- The part holds the lower end of a capacitor pack off a circuit board and joins the two.
- Datum: middle of the board's foot, x across, y up, heights from the board's front face, in mm.
- The pack's back lies 2 above the board. It is flat for x between -4.15 and 4.15 and starts at y = 13.5 with a 1 mm rounded edge. A groove 1.8 wide and 0.4 deep crosses it at y = 16.5.
- Two sleeved leads, 0.8 thick, run up behind the pack at x = -2.4 and x = 4.6. They must not be pinched.
- The pack is 8.5 deep and weighs 3.65 g. A launch jerk loads it with 0.6 N along the board.
- A band of tape over the pack, from y = 14.5 to 31, holds it toward the board.
- Air down to -50 °C; 20 trackers a year, one piece in each.

Foam tape with adhesive on both faces spaces and joins in one piece, with no glue to dose. It is 2 mm thick, the height of the gap, and is laser-cut from the roll.

The leads leave 7 - 0.8 = 6.2 mm between their sleeves. A pad 5 mm wide, centred between them, clears each by 0.6 mm and stays on the flat of the pack's back. It is also 5 mm long, so placed at y = 15 to 20 it starts above the pack's rounded edge and bridges the groove.

The groove takes about 9 mm² of contact and leaves 16 mm². If the pad alone took the jerk, the shear would be 0.6 / 16 = 0.04 MPa, a light load for foam tape, though its grip at -50 °C needs a test. But the jerk acts at the pack's mid-depth, 2 + 8.5 / 2 = 6.25 mm from the board, and tips the pack's top outward. On the pad alone that would pull at its upper edge with 0.6 x 6.25 / (5³ / 6) = 0.18 MPa, over four times the shear. That is too much to trust to the pad in the cold, so the band must be on before launch, without slack but not pulled tight. Its middle, at y = 22.75, is above the pad's upper edge at y = 20, so a tight band would tip the pack's top toward the board and pinch the leads.

The corners are rounded at 0.5 mm.

The part in OpenSCAD (millimetres):

```openscad
// Capacitor pad.
//
// The origin is the middle of the side stuck to the board, with z toward the pack.
// From the board's foot it lies at x = 1.1, y = 17.5.

$fn = 96;

PAD_W = 5;
PAD_L = 5;
PAD_T = 2;
FOLD_R = 0.5;

linear_extrude(height = PAD_T)
    offset(r = FOLD_R)
        square([PAD_W - 2 * FOLD_R, PAD_L - 2 * FOLD_R], center = true);
```
